This part closes a petrol pump's chamber from below and holds two valves and two fuel cups. Datum: the clamping face of the cast body above, on the pump's axis.

- Body: rim 87 mm across, 6.5 mm high, its top rising 7° inward. A stop ring 83.8 mm across stands 1 mm below the datum. The joint is never reopened.
- The diaphragm's moving plates reach 6.7 mm below the datum.
- Two valves at Y ±18: seats 22.8 mm across and 0.76 mm thick, each on a 1 mm rubber ring (22 mm outside, 17.5 mm inside) squeezed to 0.8 mm. One valve stands 10.1 mm above its ring.
- Two steel cups, 25.6 mm inside, are brazed on below the valves.
- Leak test at 100 kPa.
- Petrol inside, road salt outside, up to 120 °C.
- 30,000 a year.

One drawn steel shell can do all of this, in 1.21 mm DC01, zinc plated against salt after the cups are brazed on.

Its land lies hard on the stop ring, which sets the diaphragm's squeeze. The skirt is drawn upright and then spun over the rim to 79 mm diameter, so it grips 4 mm of it all round. At 100 kPa the crimp holds 0.1 MPa × 5,230 mm² = 520 N.

The floor is an oblong dish with a pocket at each end. The pockets' ledges lie 19.5 mm below the datum, so the taller valve stays 1.9 mm clear of the plates. Each ledge has a 17.5 mm hole. Six lugs, 3 mm wide, are driven down from the wall onto each seat and keep its gasket squeezed.

Outside, the pockets measure 25.5 mm and locate the cups with 0.05 mm a side, a gap that braze fills by itself.

CAD program (FreeCAD, mm):

```python
"""Valve housing."""

import math

import FreeCAD as App
import Part
from FreeCAD import Vector

RIM_R, RIM_H, RIM_BEND, RIM_SLOPE = 43.5, 6.5, 2.5, 0.12
STOP_R = 41.9
SHEET = 1.21
SEAT_T = 0.76
SQUEEZED = 1
SKIRT_R, LIP_R = RIM_R + 0.2, 39.5
FLOOR_Z, SUMP_R, DISH_R = -11.5, 16.5, 35.5
CUP_D = 28
CUP_Y = 18
BRAZE = 0.05  # gap a side
POCKET_R, POCKET_BEND, LEDGE_Z, LEDGE_D = CUP_D / 2 - 2 * SHEET - BRAZE, 1, -19.5, 17.5
GASKET_T = 1
SEAT_STAKES = 6
STAKE_W = 3
SEAT_Z = LEDGE_Z + 0.8 * GASKET_T

ORIGIN, AXIS = Vector(0, 0, 0), Vector(0, 0, 1)


def slot(length, width, z):
    """Wire of a round-ended slot along Y."""
    r, h = width / 2, (length - width) / 2
    a, b, c, d = Vector(-r, -h, z), Vector(-r, h, z), Vector(r, h, z), Vector(r, -h, z)
    return Part.Wire([
        Part.makeLine(a, b),
        Part.Arc(b, Vector(0, h + r, z), c).toShape(),
        Part.makeLine(c, d),
        Part.Arc(d, Vector(0, -h - r, z), a).toShape(),
    ])


def point(x, z):
    return [Vector(x, 0, z)]


def arc(x, z, radius, start, end):
    """Three points of an arc around (x, z), between two angles in degrees."""
    angles = [math.radians(a) for a in (start, (start + end) / 2, end)]
    return [Vector(x + radius * math.cos(a), 0, z + radius * math.sin(a)) for a in angles]


def turned(*outline):
    """Solid of revolution about Z; lines join the points and arcs of its outline."""
    edges = []
    for part, following in zip(outline, outline[1:] + outline[:1]):
        if len(part) == 3:
            edges.append(Part.Arc(*part).toShape())
        edges.append(Part.makeLine(part[-1], following[0]))
    return Part.Face(Part.Wire(edges)).revolve(ORIGIN, AXIS, 360)


def housing_form(inset, top):
    """All that lies within the housing's outside (inset 0) or inside (inset SHEET), up to top."""
    land, floor, ledge = inset - SQUEEZED - SHEET, FLOOR_Z + inset, LEDGE_Z - SHEET + inset
    skirt, pocket = SKIRT_R + SHEET - inset, POCKET_R + SHEET - inset
    sump = slot(2 * (CUP_Y + SUMP_R) - 1.7 * inset, 2 * SUMP_R - 0.6 * inset, floor)
    opening = slot(2 * DISH_R - 1.7 * inset, 2 * (DISH_R - 1) - 0.6 * inset, land)
    form = Part.makeLoft([sump, opening], True, True)
    bottom = [e for e in form.Edges if all(abs(v.Z - floor) < 0.001 for v in e.Vertexes)]
    form = form.makeFillet(2.5 - inset, bottom)

    bend = SKIRT_R - STOP_R + SHEET - inset
    dish = turned(
        point(0, land),
        arc(skirt - bend, land + bend, bend, -90, 0),
        point(skirt, top),
        point(0, top),
    )
    form = form.fuse(dish)
    reach = DISH_R + 1
    mouth = [
        e
        for e in form.Edges
        if all(abs(v.Z - land) < 0.1 and math.hypot(v.X, v.Y) < reach for v in e.Vertexes)
    ]
    form = form.makeFillet(1.3 + inset, mouth)

    bend, flare = POCKET_BEND + SHEET - inset, POCKET_BEND + inset
    well = turned(
        point(0, ledge),
        arc(pocket - bend, ledge + bend, bend, -90, 0),
        arc(pocket + flare, floor - flare, flare, 180, 90),
        point(pocket + 2.3, floor),
        point(0, floor + 1),
    )
    for y in (-CUP_Y, CUP_Y):  # pockets that take the valves inside and the cups outside
        form = form.fuse(well.translated(Vector(0, y, 0)))
    return form


staked = True

waist = RIM_H / 2
housing = housing_form(0, waist).cut(housing_form(SHEET, waist))

# the rim is bent inwards, and its lip rises towards the middle
lip_rise = RIM_SLOPE * (RIM_R - LIP_R)
slope = math.atan2(lip_rise, SKIRT_R - LIP_R)
nx, nz = math.sin(slope), math.cos(slope)
bend_x = SKIRT_R - RIM_BEND
bend_z = RIM_H - RIM_BEND * math.tan((math.pi / 2 - slope) / 2)
outer_bend = RIM_BEND + SHEET
bend_angle = 90 - math.degrees(slope)
rim = turned(
    point(SKIRT_R, waist),
    arc(bend_x, bend_z, RIM_BEND, 0, bend_angle),
    point(LIP_R, RIM_H + lip_rise),
    point(LIP_R + SHEET * nx, RIM_H + lip_rise + SHEET * nz),
    arc(bend_x, bend_z, outer_bend, bend_angle, 0),
    point(SKIRT_R + SHEET, waist),
)
housing = housing.fuse(rim)

for y in (-CUP_Y, CUP_Y):
    housing = housing.cut(
        Part.makeCylinder(LEDGE_D / 2, -2 * LEDGE_Z, Vector(0, y, 2 * LEDGE_Z))
    )

if staked:  # lugs are driven down onto each seat's rim, and squeeze its gasket
    lug = Part.makeBox(
        1.2, STAKE_W, 0.8, Vector(POCKET_R - 0.6, -STAKE_W / 2, SEAT_Z + SEAT_T)
    )
    for y in (-CUP_Y, CUP_Y):
        housing = housing.fuse([
            lug.rotated(ORIGIN, AXIS, i * 360 / SEAT_STAKES).translated(Vector(0, y, 0))
            for i in range(SEAT_STAKES)
        ])

result = housing.removeSplitter()
Part.show(result)
```
